A dispensing valve opens and shuts a 2 mm outlet by a rod that lifts 1 mm. Measured up from the outlet's edge, the rod runs in a 4 mm bore from 26 to 32 and a 4.5 mm bore from 32 to 40, and screws into a piston by an M3 thread, its shoulder at 48.5 when shut. Paste at 0.6 MPa stands below 26 and air above 40. Neither may pass, and a leak hole at 34.2 must stay between the two seals. A spring shuts the rod with 31 N, thousands of times a day, on pigmented paste that wears metal. It goes in from above. We need 2,160 a year.

Wear at the point decides the material: 420 stainless, turned from bright bar, hardened to 50 HRC, then ground on both diameters and the point. A 60 degree cone closes on the outlet's edge along a line, which cuts through paste instead of trapping it.

The lower part is 3.95 mm, guided with 0.05 mm of play. The upper part is 4.4 mm, with twice that play, so only the lower bore steers the point. The step also helps assembly: the lower O-ring, about 4.2 mm over its groove, passes the leak hole inside the 4.5 mm bore without being cut.

The 1.5 mm wide grooves lie at 29 and 37.5, so each ring stays in its own bore through the stroke. At the smaller groove 2.2 mm remains, and 31 N on 3.9 mm² is only 8 MPa. A relief under the M3 thread lets the shoulder seat against the piston.

The part in FreeCAD (millimetres):

```python
"""Needle, point down. The outlet's edge lies at z = 20, so each z here is 20 more than the height above that edge."""

import math
import FreeCAD as App
import Part
from FreeCAD import Vector

EDGE = 0.4
SQUEEZE, VALVE_PLAY = 0.11, 0.05  # of the moving rings, and of the needle in its guide; stem and piston have twice that play
PISTON_Z = (68.5, 73.5)
NEEDLE_D, NEEDLE_RING, NEEDLE_RING_Z, NEEDLE_THREAD = 4, (2.2, 1), 49, 3
STEM_D, STEM_RING, STEM_RING_Z, STEM_LOW = 4.5, (2.7, 1), 57.5, 53
SEAT_D = 2
SEAT_Z = 20


def turned(profile):
    """A profile of (radius, z) revolved about z."""
    points = [Vector(r, 0, z) for r, z in profile]
    section = Part.Face(Part.makePolygon(points + points[:1]))
    return section.revolve(Vector(0, 0, 0), Vector(0, 0, 1), 360)


def groove_for(ring, bore, squeeze=SQUEEZE):
    """Root diameter and width of the groove whose ring seals in that bore."""
    return round(bore - 2 * ring[1] * (1 - squeeze), 2), ring[1] + 0.5


def ring_groove(r, z, size):
    root, half = size[0] / 2, size[1] / 2
    return [(r, z - half), (root, z - half), (root, z + half), (r, z + half)]


NEEDLE_R, NEEDLE_STEM_R, NEEDLE_POINT = (NEEDLE_D - VALVE_PLAY) / 2, STEM_D / 2 - VALVE_PLAY, 30  # the point's half angle
NEEDLE_CONE = [(r, SEAT_Z + (r - SEAT_D / 2) / math.tan(math.radians(NEEDLE_POINT))) for r in (0.3, NEEDLE_R)]
NEEDLE_STEP = [(NEEDLE_R, STEM_LOW), (NEEDLE_STEM_R, STEM_LOW + 1)]
NEEDLE_GROOVE, STEM_GROOVE = groove_for(NEEDLE_RING, NEEDLE_D), groove_for(STEM_RING, STEM_D)
NEEDLE_RELIEF, NEEDLE_TOP = (2.3, PISTON_Z[0], PISTON_Z[0] + 1.5), PISTON_Z[0] + 6
NEEDLE_NOSE = [(NEEDLE_THREAD / 2 - EDGE, NEEDLE_TOP), (NEEDLE_THREAD / 2, NEEDLE_TOP - EDGE)]  # M3 into the piston

(relief, shoulder, start), top = NEEDLE_RELIEF, NEEDLE_TOP
needle = turned([(0, NEEDLE_CONE[0][1]), *NEEDLE_CONE, *ring_groove(NEEDLE_R, NEEDLE_RING_Z, NEEDLE_GROOVE), *NEEDLE_STEP, *ring_groove(NEEDLE_STEM_R, STEM_RING_Z, STEM_GROOVE),
                 (NEEDLE_STEM_R, shoulder), (relief / 2, shoulder), (relief / 2, start), (NEEDLE_THREAD / 2, start), *NEEDLE_NOSE[::-1], (0, top)])

result = needle
Part.show(result)
```
